An unmanned helicopter of 87 kg stands on two skids, joined by two arched legs. This part is one such arch, from skid to skid under the belly.

- Skids: 25 mm tubes running fore and aft, axes 12.5 mm above the ground and 430 mm either side of the centre plane.
- Belly: two clamps for a level 25 mm tube, each 15 mm wide, centred 125 mm either side, 630 mm above the ground.
- The clamps lie 225 mm nearer the aircraft's middle, fore and aft, than the feet.
- A robot arm swings between the legs: keep 280 mm free either side of the centre, up to 450 mm high.
- Load: 470 N upward at each foot in a 2 g landing, including 10% for uneven ground.
- Outdoor use; ten a year.

One tube can make the whole arch, so there is no joint up at the clamps, where the bending is greatest. The lever from foot to clamp edge is 298 mm, which gives 140 Nm, and the 225 mm offset adds 106 Nm of twist. In 25 × 3 mm tube of 6061-T6 that comes to about 165 MPa combined. A 2 mm wall would reach about 215 MPa, too close to yield.

The offset makes the arch lean by 20°. A straight leg would cut into the arm's room at 450 mm, so each leg has a knee 490 mm up and 305 mm out, and turns inward above it. All four bends use one radius of 100 mm, four tube diameters, which lets the tube be bent in its hard temper. The top bends end before the clamps, so these grip straight tube. The feet are coped to the skids' 25 mm for welding.

CAD program (CadQuery, mm):

```python
"""Hoop, drawn upright, without its lean of 20 degrees.

The origin lies midway between the feet, on the level of the skids' axes, 12.5 mm above the ground; y runs across the aircraft, z up the arch's slope.
"""

import math
import cadquery as cq

GEAR_TUBE = 25
HOOP_WALL = 3
GEAR_BEND = 100
SKID_Y = 430
HOOP_LEAN = 20
KNEE, HOOP_TOP = (305, 490), (195, 630)  # y, z


def cos(degrees):
    return math.cos(math.radians(degrees))


def sin(degrees):
    return math.sin(math.radians(degrees))


def bent_line(corners, radius):
    return cq.Wire.makePolygon([cq.Vector(*p) for p in corners]).fillet(radius)


def bent_tube(corners, radius, d, wall):
    start = cq.Plane(
        origin=corners[0],
        xDir=(1, 0, 0),
        normal=cq.Vector(*corners[1]) - cq.Vector(*corners[0]),
    )
    return (
        cq.Workplane(start)
        .circle(d / 2)
        .circle(d / 2 - wall)
        .sweep(bent_line(corners, radius))
    )


SKID_Z = GEAR_TUBE / 2
# a hoop lies in its own YZ plane
HOOP_PATH = [
    (0, side * y, (z - SKID_Z) / cos(HOOP_LEAN))
    for side in (-1, 1)
    for y, z in [(SKID_Y, SKID_Z), KNEE, HOOP_TOP][::-side]
]
SKID_WAY = (cos(HOOP_LEAN), 0, sin(HOOP_LEAN))


def notch(tube, mouths):
    """Copes a tube's ends to the tubes that cross them."""
    for at, way in mouths:
        crossing = cq.Plane(origin=at, xDir=(0, 1, 0), normal=way)
        tube = tube.cut(cq.Workplane(crossing).circle(GEAR_TUBE / 2).extrude(40, both=True))
    return tube


hoop = bent_tube(HOOP_PATH, GEAR_BEND, GEAR_TUBE, HOOP_WALL)
hoop = notch(hoop, [(HOOP_PATH[k], SKID_WAY) for k in (0, -1)])

result = hoop
```
